Tools on a small robot arm bolt to this ring, which turns with the last joint. The arm's end face is the datum; lengths run outward.
- Joint output: a 50 mm disc from 8.5 to 14.5, with six M2.5 radial threads at 11.5, every 60°.
- A fixed bearing ring, 52 mm across, fills 0 to 8 and must not be touched. Nor may the arm's 60 mm end.
- Tools: M4 screws on a 49 mm circle at 30°, 90° and so on. They must return to the same place at each refit.
- Inside, a cable plug 6 mm thick and 12 long needs room to be joined and tucked away, about 36 mm across and 9 deep.
- Loads: 5 kg and 30 N m peak torque.
- Outside flush with the arm. 150 a year.

A stepped ring is lathe work: 6061-T6 bar, turned, then drilled in a jig and anodised, with threads and seats masked.

It is 60 mm across, like the arm, and starts 0.5 mm off the arm's end. Inside are three steps. A 53 mm relief clears the fixed bearing ring by 0.5 mm. A 50 mm seat fits over the output disc. A 38 mm room, 10.5 mm deep, takes the plug.

The tool face lies at 25 mm. The ring under it is 11 mm wide, so six M4 threads, 6.2 mm deep, have 3.5 mm of metal on each side. Two 3 mm dowel holes on the same circle, at 0° and 120°, centre each tool. Opposite each other they would also let it go on half a turn out, as the M4 threads repeat there too; a third of a turn apart, they let it fit in one place only. The designer of each tool is asked to put its two dowel holes at 0° and 120° as well.

Six countersunk M2.5 screws hold the ring from the side. At 30 N m each carries 30 / 0.025 / 6 = 200 N, about 60 MPa in shear.

CAD program (CadQuery, mm):

```python
"""Tool flange."""

import cadquery as cq

LEAD_IN = 0.3
TOOL_L = 25
SHELL = 5
RUN_GAP = 0.5

# joint module J50; z is its axis, 0 the end of the link that holds it
d = 50
race_w = 8  # crossed roller bearing's width
flange_t = 6
r = d / 2 + SHELL
flange_z = race_w + RUN_GAP
face_z = flange_z + flange_t
socket_screws_z = flange_z + flange_t / 2

TOOL_CIRCLE = 49
TOOL_ROOM_D = 38  # in the tool flange, for the gripper's plug and its slack
CLEARANCE = 2.9  # M2.5
SINK = 6  # for ISO 10642 heads, 0.2 under the face
TOOL_PIN_DEPTH = 4

socket_r = (d + 3) / 2
room_r = TOOL_ROOM_D / 2

flange = (
    cq.Workplane("XZ")
    .polyline([
        (socket_r, RUN_GAP + LEAD_IN),
        (socket_r + LEAD_IN, RUN_GAP),
        (r - LEAD_IN, RUN_GAP),
        (r, RUN_GAP + LEAD_IN),
        (r, TOOL_L - 1),
        (r - 1, TOOL_L),
        (room_r + 0.5, TOOL_L),
        (room_r, TOOL_L - 0.5),
        (room_r, face_z),
        (d / 2, face_z),
        (d / 2, flange_z + LEAD_IN),
        (d / 2 + LEAD_IN, flange_z),
        (socket_r, flange_z),
    ])
    .close()
    .revolve(360, (0, 0, 0), (0, 1, 0))
)

# radial countersunk screws
screw = (
    cq.Workplane("XZ", origin=(0, 0, socket_screws_z))
    .polyline([
        (r - SHELL - 0.5, 0),
        (r - SHELL - 0.5, CLEARANCE / 2),
        (r - (SINK - CLEARANCE) / 2, CLEARANCE / 2),
        (r + 1, SINK / 2 + 1),
        (r + 1, 0),
    ])
    .close()
    .revolve(360, (0, 0, 0), (1, 0, 0))
)
for k in range(6):
    flange = flange.cut(screw.rotate((0, 0, 0), (0, 0, 1), 60 * k))

# M4 threads for the tool
flange = (
    flange.faces(">Z").workplane(origin=(0, 0, TOOL_L))
    .polarArray(TOOL_CIRCLE / 2, 30, 360, 6)
    .cboreHole(3.3, 4, 6.2, 6.2 + 3 * 0.7)
)

# Two pins, reamed under size, a third of a turn apart, so that a tool fits in one place only.
# they keep camera and gripper in place at each refit
flange = (
    flange.faces(">Z").workplane(origin=(0, 0, TOOL_L))
    .polarArray(TOOL_CIRCLE / 2, 0, 120, 2)
    .hole(3 - 0.01, TOOL_PIN_DEPTH)
)

result = flange
```
